At the tip of each drone arm, a motor stands on a round carbon tube, 40 mm outside. This part sits on the tube's upper half and carries the motor. A matching half grips the tube from below.

Datum: the rotor's axis, x outward along the tube, z up from the tube's middle. The tube ends at x = 26. The motor's flat foot, 88 mm across, is at z = 30, with M5 threads at (±19, ±30); its screws come up from under the lower half. Further screws from below are M4 at (-43, ±28) for the lower half, and M3 at (32, ±22) for a valve that hangs at z = 0. Plastic guards screw on from the sides at (-32, ±38), z = 8, with M3. A 4 mm rivet enters the tube's top at x = -36.

The rotor lifts 310 N and twists with 17 N m at most. Cooling air must reach the motor's foot from below. 120,000 a year, outdoors, in spray.

Air must pass between tube and motor, so the motor stands on posts and not on a solid block. With so many screw points in one part, die casting in A380 suits it; the holes are drilled and tapped in a jig, and the part is powder coated.

A saddle 76 mm long with a 3.5 mm wall spreads the grip along the tube. Its flanges, almost 5 mm thick, stop 0.15 mm above the tube's middle, so the screws close on the tube before the two halves can meet.

Four posts rise to z = 30 round the M5 screws. They taper from 12 to 11 mm, which leaves 71 mm2 at the top: 5 kN of screw tension gives 71 MPa. The lift passes down the screws to the lower half, so it doesn't pull on the posts. A rib, 4.6 mm thick at its foot and 3.6 at the top, joins each pair across the saddle and braces them sideways. The motor's twist pushes each post with 120 N, of which 64 N acts across the tube and 101 N along it, where the rib helps little. Even alone, a post 25 mm above the flange bears those 101 N with 16 MPa of bending at its foot.

Two lugs reach out to y = ±38 for the guards, and the flange runs on to x = 37 for the valve. If the 40 mm bore ran on with it, only 0.5 mm of metal would be left beside each M3 thread, which can break out under the tap. So the bore narrows to 32 mm between x = 27 and 28, just past the tube's end: that leaves 4.5 mm and still clears the valve's body, which is 24 mm across. The step is coned, as a square one would have no draft in the die.

The model, in build123d:

```python
"""Motor seat. ."""

from math import atan2, copysign, cos, radians, tan
from build123d import *

SIDES = (1, -1)  # left, right
PITCH = {3: 0.5, 4: 0.7, 5: 0.8, 6: 1, 8: 1.25}  # ISO 261 coarse
CLEAR = {3: 3.4, 4: 4.5, 5: 5.5}  # ISO 273 medium
SLEEVE_R = 23.5
TUBE_D = 40
TUBE_END = 26
VALVE_BORE = 32  # past the tube's end, round the valve's body
SEAT_X = (-51, 37)
SEAT_HALF = 38
SEAT_TOP = 30
MOTOR_SCREWS = [(x, y) for x in (-19, 19) for y in (-30, 30)]
CLAMP_SCREWS = [(-43, 28), (-43, -28)]
VALVE_SCREWS = [(32, 22), (32, -22)]
GUARD_SCREW, GUARD_LUG, SEAT_RIVET = (-32, 8), 38, -36
ADD = Mode.ADD
CUT = Mode.SUBTRACT
ALONG_X = Plane.YZ


def slope(angle):
    return tan(radians(angle))


def rect(x0, x1, y0, y1):
    return [(x0, y0), (x1, y0), (x1, y1), (x0, y1)]


def both_sides(half):
    """A closed outline from its half at +y."""
    return [*half, *((p[0], -p[1], *p[2:]) for p in reversed(half))]


def rounded(points, r=0, inset=0, z=0, closed=True):
    """A wire through corners (x, y) or (x, y, radius), moved inward by inset."""
    corners = [Vector(p[0], p[1], z) for p in points]
    hand = copysign(1, sum(a.cross(b).Z for a, b in zip(corners, corners[1:] + corners[:1])))
    turns = []
    for k, corner in enumerate(corners):
        if not closed and k in (0, len(corners) - 1):
            turns.append([corner])
            continue
        a, b = (corner - corners[k - 1]).normalized(), (corners[(k + 1) % len(corners)] - corner).normalized()
        turn = atan2(a.cross(b).Z, a.dot(b))
        corner += Vector(0, 0, hand).cross(a + b) * (inset / (1 + a.dot(b)))
        radius = points[k][2] if len(points[k]) > 2 else r
        if radius:
            radius = max(radius - inset * copysign(1, turn * hand), 0.3)
            leg = radius * tan(abs(turn) / 2)
            turns.append([corner - a * leg, corner + (b - a).normalized() * (radius / cos(turn / 2) - radius), corner + b * leg])
        else:
            turns.append([corner])
    edges = []
    for k, turn in enumerate(turns):
        if len(turn) > 1:
            edges.append(Edge.make_three_point_arc(*turn))
        if closed or k < len(turns) - 1:
            edges.append(Edge.make_line(turn[-1], turns[(k + 1) % len(turns)][0]))
    return Wire(edges)


def prism(points, z0, z1, draft=0, r=0, inset=0, on=Plane.XY, widest=None):
    """An outline drawn from z0 to z1. It has its size at z0, or at widest, and tapers away from there."""
    widest = z0 if widest is None else widest
    if not draft:
        return on * Solid.extrude(Face(rounded(points, r, inset, z0)), (0, 0, z1 - z0))
    levels = [z0, widest, z1] if min(z0, z1) < widest < max(z0, z1) else [z0, z1]
    return on * Solid.make_loft([rounded(points, r, inset + abs(z - widest) * slope(draft), z) for z in levels], ruled=True)


def pad(points, z0, z1, draft=0, r=0, mode=ADD, **more):
    add(prism(points, z0, z1, draft, r, **more), mode=mode)


def revolved(profile):
    """A profile of (radius, z) or (radius, z, fillet), revolved about Z."""
    return Solid.revolve(Plane.XZ * Face(rounded(profile)), 360, Axis.Z)


def turned(profile, spots=((0, 0),), on=Plane.XY, mode=ADD):
    solid = revolved(profile)
    add([on.location * Pos(x, y) * solid for x, y in spots], mode=mode)


def boss(d, z0, z1, draft=0, spots=((0, 0),), on=Plane.XY, mode=ADD):
    """Round bosses or cored holes, d across at z0 and tapering toward z1."""
    turned([(0, z0), (d / 2, z0), (d / 2 - abs(z1 - z0) * slope(draft), z1), (0, z1)], spots, on, mode)


def hole(at, along, d, depth, **more):
    return dict(at=tuple(Vector(at)), along=tuple(Vector(along)), d=d, depth=depth, **more)


def tapped(at, along, size, depth):
    return hole(at, along, round(size - PITCH[size], 1), depth + 3 * PITCH[size], tap=size, tap_depth=depth)


def drill(holes):
    """Drilled, tapped and reamed holes. Threads are plain, at the major diameter."""
    cutters = []
    for h in holes:
        r, depth = h["d"] / 2, h["depth"]
        wide, reach = (h["tap"] / 2, h["tap_depth"]) if "tap" in h else (h.get("ream", 0) / 2, depth - 0.5)
        mouth = [(wide, -0.5), (wide, reach), (r, reach)] if wide else [(r, -0.5)]
        if "countersink" in h:
            mouth = [(h["countersink"] / 2 + 0.5, -0.5), (r, h["countersink"] / 2 - r)]
        profile = Plane.XZ * Face(rounded([(0, -0.5), *mouth, (r, depth), (0, depth + 0.6 * r)]))
        cutters.append(Plane(h["at"], z_dir=h["along"]) * Solid.revolve(profile, 360, Axis.Z))
    add(cutters, mode=CUT)


UP, DOWN = Vector(0, 0, 1), Vector(0, 0, -1)
SEAT_GAP, SEAT_FLANGE = 0.15, 5  # the screws draw the flanges shut
SEAT_HOLES = [hole((SEAT_RIVET, 0, SLEEVE_R), DOWN, 4.1, 4.5), *(hole((*at, SEAT_TOP), DOWN, CLEAR[5], SEAT_TOP) for at in MOTOR_SCREWS),
              *(tapped((*at, SEAT_GAP), UP, 4, 10.5) for at in CLAMP_SCREWS),
              *(tapped((*at, SEAT_GAP), UP, 3, 6) for at in VALVE_SCREWS),
              *(tapped((GUARD_SCREW[0], s * GUARD_LUG, GUARD_SCREW[1]), (0, -s, 0), 3, 7) for s in SIDES)]


def saddle(x1, way):
    """One half of the clamp round the arm tube."""
    add(prism(rect(SEAT_X[0] + 1, x1, -30, 30), way * SEAT_GAP, way * 30, 1.5) & Solid.make_cylinder(SLEEVE_R, 120, ALONG_X.offset(-60)))


cast = False

with BuildPart() as seat:
    pad(both_sides([(SEAT_X[0], 28), (-42, SEAT_HALF), (27, SEAT_HALF), (SEAT_X[1], 27)]), SEAT_GAP, SEAT_FLANGE, 1, 3)
    saddle(TUBE_END, 1)
    boss(12, SEAT_GAP, SEAT_TOP, 1, MOTOR_SCREWS)
    for x in {x for x, _ in MOTOR_SCREWS}:
        pad(rect(x - 2.3, x + 2.3, -27, 27), SEAT_GAP, SEAT_TOP - 2, 1)
    pad(rect(GUARD_SCREW[0] - 3.5, GUARD_SCREW[0] + 3.5, -GUARD_LUG, GUARD_LUG), SEAT_GAP, 13, 1)
    turned([(0, -60), (TUBE_D / 2, -60), (TUBE_D / 2, TUBE_END + 1), (VALVE_BORE / 2, TUBE_END + 2), (VALVE_BORE / 2, 60), (0, 60)], on=ALONG_X, mode=CUT)  # its coned step draws from the die
    turned([(0, SEAT_GAP), (2.5, SEAT_GAP), (2, 15), (2.5, SEAT_TOP), (0, SEAT_TOP)], MOTOR_SCREWS, mode=CUT)
    if not cast:
        drill(SEAT_HOLES)

result = seat.part
```
